- Closes the underside of a 50 mm spherical foot joint on a camera platform and carries its rubber foot.
- Datum: sphere centre, z up. The joint's housing is the upper half, with its flat rim at z = 0.
- An M26 plug hangs inside, down to z = −17.5. It is set once with an 8 mm hex key from below, may back off 1.5 mm, and must then be kept from turning. Its thread runs down to z = −10.
- The frame's corner fills the quadrant beyond 10 mm from the axis in x and y, less a 1.5 mm chamfer along its edge. M3 screws come through both its faces at z = −5, at (17.8, 10) and (10, 17.8), and reach up to 7 mm in.
- Foot: a rubber ring, 19 × 27 × 5 mm, standing on the bench at z = −26.
- Load: 230 N up through the foot when bolted down.
- 200 a year, indoors.

I continue the sphere downward at 25 mm radius and turn it from 6061-T6 in two chuckings. The notch is milled and the side holes are jig drilled before anodising.

A 26.4 mm bore clears the plug and ends at z = −19, which gives the 1.5 mm of back-off. The notch leaves about 1.4 mm of wall at its rounded corner. Each notch face has an M3 thread 8 mm deep for the frame screws. The notch's corner radius is 1 mm, so the edges of the frame's 1.5 mm chamfer meet the flat faces 0.5 mm beyond it. A 2 mm radius would foul those edges by 0.06 mm and keep the frame from seating flat. The frame seats in the housing's notch too, so I ask the housing's designer for the same 1 mm radius there.

The bottom is cut flat at z = −21, where the sphere is 27.1 mm across, just enough for the foot. A 19 mm pilot, 1.5 mm high, centres the ring. The floor is 2 mm thick. With 230 N on a ring 1.7 mm inside the wall, it bends at about 8 MPa.

A 10 mm hole passes the hex key, which is 9.2 mm over its corners. Two M3 set-screw holes dip 24° and meet the plug's thread near z = −6, away from the notch.

The part in CadQuery (millimetres):

```python
"""Base cap. Covers a foot joint's plug, carries the rubber foot, and is screwed to the frame's corner."""

import math
import cadquery as cq

SPHERE_R = 25
M3 = 3
M3_DRILL = 2.5
EDGE, LEAD = 0.3, 0.5  # broken edge, lead-in chamfer
PLUG_RELIEF_D = 26.4
CAP_FLOOR = -19  # leaves room to back a foot joint's plug off by a turn and a half
NOTCH, NOTCH_R = 10, 1  # the corner of the frame sits in this notch, and its 1.5 mm chamfer clears the radius
LUG_SCREW = 17.8  # from the sphere's centre to the corner screws
CAP_SCREW = -5
CORNER_TAP, CORNER_DRILL = 8, 10
BASE_CAP_END, CAP_KEY_HOLE = -21, 10  # the plug's hex key passes through the foot
FOOT_ID = 19
FOOT_PILOT = 1.5
PLUG_LOCK_DIP, PLUG_LOCK_TURNS = 24, (-55, 145)  # set screws that keep a foot joint's plug from turning: the dip of their outer ends, and their angles about z


def chord(radius, offset):
    """Half the chord of a circle at this distance from its centre."""
    return math.sqrt(radius**2 - offset**2)


def tapped_hole(d, drill, tap_depth, drill_depth):
    """A blind tapped hole from z = 0 down."""
    tap = cq.Workplane("XY").circle(d / 2).extrude(-tap_depth)
    return tap.union(cq.Workplane("XY").circle(drill / 2).extrude(-drill_depth))


def turned(*points):
    """A solid of revolution about z through (radius, z) points."""
    return cq.Workplane("XZ").polyline(points).close().revolve(360, (0, 0, 0), (0, 1, 0))


def corner_notch(heights):
    """What is cut from a sphere to seat it on the frame: the notch, and tapped holes in both its faces."""
    hole = tapped_hole(M3, M3_DRILL, CORNER_TAP, CORNER_DRILL)
    cutter = (
        cq.Workplane("XY")
        .box(SPHERE_R, SPHERE_R, 2 * SPHERE_R, centered=(False, False, True))
        .edges("|Z")
        .fillet(NOTCH_R)
        .translate((NOTCH, NOTCH, 0))
    )
    for z in heights:
        cutter = cutter.union(hole.rotate((0, 0, 0), (1, 0, 0), -90).translate((LUG_SCREW, NOTCH, z)))
        cutter = cutter.union(hole.rotate((0, 0, 0), (0, 1, 0), 90).translate((NOTCH, LUG_SCREW, z)))
    return cutter


def cap_blank():
    seam = (chord(SPHERE_R, EDGE), -EDGE)
    middle = SPHERE_R * math.sqrt(0.5)
    return (
        cq.Workplane("XZ")
        .moveTo(*seam)
        .threePointArc((middle, -middle), (0, -SPHERE_R))
        .lineTo(0, 0)
        .lineTo(SPHERE_R - EDGE, 0)
        .close()
        .revolve(360, (0, 0, 0), (0, 1, 0))
    )


bore, pilot, end = PLUG_RELIEF_D / 2, FOOT_ID / 2, BASE_CAP_END - FOOT_PILOT
blank, notch = cap_blank(), corner_notch([CAP_SCREW])
room = turned((0, 0), (bore + EDGE, 0), (bore, -EDGE), (bore, CAP_FLOOR), (0, CAP_FLOOR))
foot_seat = turned((0, end), (pilot - LEAD, end), (pilot, end + LEAD), (pilot, BASE_CAP_END), (SPHERE_R, BASE_CAP_END), (SPHERE_R, -SPHERE_R - 1), (0, -SPHERE_R - 1))
key_hole = cq.Workplane("XY").circle(CAP_KEY_HOLE / 2).extrude(-SPHERE_R)

cap = blank.cut(room).cut(foot_seat).cut(key_hole)
for turn in PLUG_LOCK_TURNS:
    lock = (
        cq.Workplane("XY")
        .circle(M3 / 2)
        .extrude(SPHERE_R)
        .rotate((0, 0, 0), (0, 1, 0), 90 + PLUG_LOCK_DIP)  # z square to the sphere's skin
        .rotate((0, 0, 0), (0, 0, 1), turn)
    )
    cap = cap.cut(lock)

result = cap.cut(notch)
```
